- Upper half of a drone's battery case; it also latches the pack into the hull from below.
- Datum: joint with the lower tray, z = 0; x = y = 0 mid-pack, nose at -y.
- Tray: 38 x 61 mm, 2.4 mm corners. Its side walls, 1.6 mm thick, are notched at y 0 for the latch's pads, 11.8 mm long and down to z -1.7.
- Bay: x ±17.8, narrowing to ±16.8 above z 7.5; ceiling z 11.8; 61.4 mm long. Hull underside at z 1.1.
- Guide ribs, 1.6 mm wide, at y -22, -14, 14 and 26.5 reach x ±16.85 from z 2.4 up, with a sloped lead-in below that.
- Four catches at y ±7.6, 4.4 mm long, reach x ±16.9; tops at z 2.0.
- Socket, 16.6 x 3.4 mm, at y -20.4, faces up. Its board's top face is at z 0.5, rear edge at y -17.4.
- The hull's plug hangs over the socket; its blades reach down to z 6.3.
- Cells and foam press up at z 10.1.
- Tray ribs at x ±17.8 limit inward movement.
- Hull flanks: x ±19.
- Holds about 55 g in a 5 g landing; frees by finger and thumb below 10 N. A reversed pack must not connect.
- 30,000 a year.

The lid is a hood, 33.3 mm wide over its sides, on a flange that meets the tray. It is injection moulded in flame-retardant PC-ABS, since it encloses lithium cells, and welded to the tray. The weld is ultrasonic. A flat flange would lie on the rim's whole width, 1.6 mm at the sides, and melt in patches. So a ridge, 0.3 mm high and 0.4 mm wide, follows the straight parts of the rim and stops at the fingers. It touches the rim with a tip only 0.05 mm wide, melts first and lets the flange down to z = 0. The lid is drawn as moulded, with its ridge still whole.

Each side carries a sprung finger, 19 mm wide between two slits. It thickens to 1.45 mm at its root, and the 1.3 mm top bends with it. Two barbs on each finger overlap the catches by 0.55 mm. A pad between them stands 1.3 mm proud of the hull; squeezing both frees the pack at an estimated 5 N, to be tested. Because the pad lies between the barbs and not under them, the core forms their undersides without a slide.

Ribs at y 22 reach x ±17.6. They pass between the guides one way round and hit the front pair the other way, about 5.4 mm before the pack seats. The plug's blades would touch the lid at 5.1 mm.

A 17 x 3.8 mm window clears the socket, and an inner wall presses on the board's rear edge.

The model, in build123d:

```python
"""Battery lid. A hood with a sprung finger in each side, whose two barbs click over the hull's catches until its pad is pressed.

Heights here count from the drone's own zero: the joint with the tray, the brief's z = 0, lies at z = 9.9.
"""

from build123d import *

DRAFT, LEAST_DRAFT = 0.7, 0.5
LEAD_IN = 0.3
CENTRE = [(0, 0)]
CORNERS = [(1, -1), (-1, -1), (1, 1), (-1, 1)]
WAIST = 19  # half width
CHINE = 11
BAY_X = 17.8
BAY_TOP = 21.7
CATCH_X = 16.9
CATCH_Y = 7.6
CATCH_TOP = 11.9
WARD_Y, WARD_L, WARD_TOP = 22, 1.6, 17  # ribs on the pack's rear, which meet the front guides and stop a reversed pack short of the plug
BOARD_T = 1
PACK_L = 61
PACK_SEAM = 9.9
PACK_R = 2.4
PACK_SIDE, PACK_WALL, PACK_X, PACK_PLAY = 1.6, 1.05, 16.65, 0.2  # the play lets the barbs click in before the pack seats
RIDGE_W, RIDGE_H, RIDGE_LEAN = 0.4, 0.3, 30  # the ridge that melts in the ultrasonic weld, and the lean of its flanks
FINGER_L, FINGER_SLIT, BARB, BARB_H = 19, 1.1, 0.55, 3.8
FINGER_T, LID_T = 1.45, 1.3  # a finger's root and the top that bends with it: 5 N free the barbs
GRIP_L, GRIP_T, GRIP_X, GRIP_Z, GRIP_R = 10.4, 1.2, 20.3, 8.7, 1  # the pad that works a finger: it is still 0.5 proud when the barbs let go
BULKHEAD_W, BULKHEAD_T = 17.2, 1.1  # a wall between the cells' tabs and the socket; it clamps the board's edge against a like wall in the tray
GUARD_Z = 9.4
CONTACT_Y = -20.4
CONTACT_W = 16.6
CONTACT_L = 3.4
CONTACT_PLAY = 0.2
PACK_TOP = BAY_TOP - 2 * PACK_PLAY
FINGER_ROOT, BULKHEAD_Y = PACK_TOP - LID_T, CONTACT_Y + CONTACT_PLAY + (CONTACT_L + BULKHEAD_T) / 2


def drafted(sketch, z0, z1, draft=DRAFT):
    """Solids from z0 to z1 that narrow toward z1."""
    root = Plane(origin=(0, 0, z0), z_dir=(0, 0, z1 - z0))
    solids = [Solid.extrude(face.translate((0, 0, z0)), (0, 0, z1 - z0)) for face in sketch.faces()]
    return [s.draft([f for f in s.faces() if abs(f.normal_at().Z) < 0.5], root, draft) if draft else s for s in solids]


def boss(sketch, z0, z1, draft=DRAFT):
    add(drafted(sketch, z0, z1, draft))


def pocket(sketch, z0, z1, draft=DRAFT):
    add(drafted(sketch, z0, z1, draft), mode=Mode.SUBTRACT)


def oblongs(w, l, places=CENTRE, r=0.0):
    with BuildSketch() as sketch:
        with Locations(*places):
            RectangleRounded(w, l, r) if r else Rectangle(w, l)
    return sketch.sketch


def outline(*points):
    with BuildSketch() as sketch:
        with BuildLine():
            Polyline(*points, close=True)
        make_face()
    return sketch.sketch


def both_sides(x, y):
    return [(x, y), (-x, y)]


def four_ways(x, y):
    return [(sx * x, sy * y) for sx, sy in CORNERS]


def at_catches(section, length):
    """Four prisms along y, two on each side of the pack."""
    for side in (Plane.XZ, Plane.XZ.rotated((0, 0, 180))):
        for way in (1, -1):
            extrude(side.offset(way * CATCH_Y) * section, length / 2, both=True)


def finger_slits():
    slits = drafted(oblongs(2.4, FINGER_SLIT, four_ways(PACK_X - 1, (FINGER_L + FINGER_SLIT) / 2)), PACK_SEAM, FINGER_ROOT, LEAST_DRAFT)
    return [slit.fillet(0.4, slit.edges().filter_by(Axis.X).group_by(Axis.Z)[-1]) for slit in slits]


root, crest, flange = PACK_X - PACK_WALL / 2, CATCH_X + BARB, CHINE - PACK_PLAY
barb = outline((root, CATCH_TOP), (crest, CATCH_TOP), (crest, CATCH_TOP + 0.6), (root, CATCH_TOP + BARB_H))
opening, window, inside = FINGER_L + 2 * FINGER_SLIT, CONTACT_L + 2 * CONTACT_PLAY, PACK_X - PACK_WALL
taper = outline((inside, PACK_SEAM), (root, PACK_SEAM), (root, FINGER_ROOT), (PACK_X - FINGER_T - 0.1, FINGER_ROOT))
ridge_x, ridge_y = WAIST - PACK_SIDE + PACK_WALL / 2, (PACK_L - PACK_WALL) / 2  # equally far from the rim's inner edge all round
ridges = oblongs(RIDGE_W, PACK_L - 2 * PACK_R, both_sides(ridge_x, 0)) + oblongs(2 * (WAIST - PACK_R), RIDGE_W, [(0, ridge_y), (0, -ridge_y)])
with BuildPart() as lid:
    boss(oblongs(2 * PACK_X, PACK_L, r=PACK_R), PACK_SEAM, PACK_TOP, LEAST_DRAFT)
    fillet(lid.faces().sort_by(Axis.Z)[-1].edges(), 1)
    boss(oblongs(2 * WAIST, PACK_L, r=PACK_R), PACK_SEAM, flange, LEAST_DRAFT)
    boss(oblongs(1, PACK_L - 2 * PACK_WALL - PACK_R, both_sides(WAIST - PACK_SIDE - 0.65, 0)), PACK_SEAM, PACK_SEAM - 0.9, 3)
    boss(ridges, PACK_SEAM, PACK_SEAM - RIDGE_H, RIDGE_LEAN)  # the fingers' openings, below, interrupt them
    pocket(oblongs(2 * inside, PACK_L - 2 * PACK_WALL, r=PACK_R - PACK_WALL), PACK_SEAM, FINGER_ROOT, LEAST_DRAFT)
    boss(oblongs(BULKHEAD_W, BULKHEAD_T, [(0, BULKHEAD_Y)]), FINGER_ROOT, GUARD_Z + BOARD_T, LEAST_DRAFT)
    boss(oblongs(2 * (BAY_X - PACK_PLAY - PACK_X), WARD_L, both_sides(PACK_X, WARD_Y)), flange, WARD_TOP)
    chamfer(lid.edges().filter_by(Axis.Y).filter_by_position(Axis.Z, WARD_TOP - 0.1, WARD_TOP + 0.1).group_by(lambda e: abs(e.center().X))[-1], LEAD_IN)
    pocket(oblongs(CONTACT_W + 2 * CONTACT_PLAY, window, [(0, CONTACT_Y)]), PACK_TOP, FINGER_ROOT, 0)

    # Fingers, which thicken toward their roots, with their barbs and pads
    for side in (Plane.XZ, Plane.XZ.rotated((0, 0, 180))):
        extrude(side * taper, (FINGER_L + FINGER_SLIT) / 2, both=True)
    pocket(oblongs(4, opening, both_sides(PACK_X + 2, 0)), PACK_SEAM - 1, flange, 0)
    pocket(oblongs(1, opening, both_sides(PACK_X, 0)), PACK_SEAM - 1, PACK_SEAM, 0)
    add(finger_slits(), mode=Mode.SUBTRACT)
    at_catches(barb, FINGER_L - 2 * CATCH_Y - 0.4)
    pads = oblongs(GRIP_X - root, GRIP_L, both_sides((GRIP_X + root) / 2, 0), GRIP_R)
    boss(pads, PACK_SEAM, flange, 0)
    boss(pads - oblongs(2 * (GRIP_X - GRIP_T), 2 * GRIP_L), PACK_SEAM, GRIP_Z, 0)

result = lid.part
```
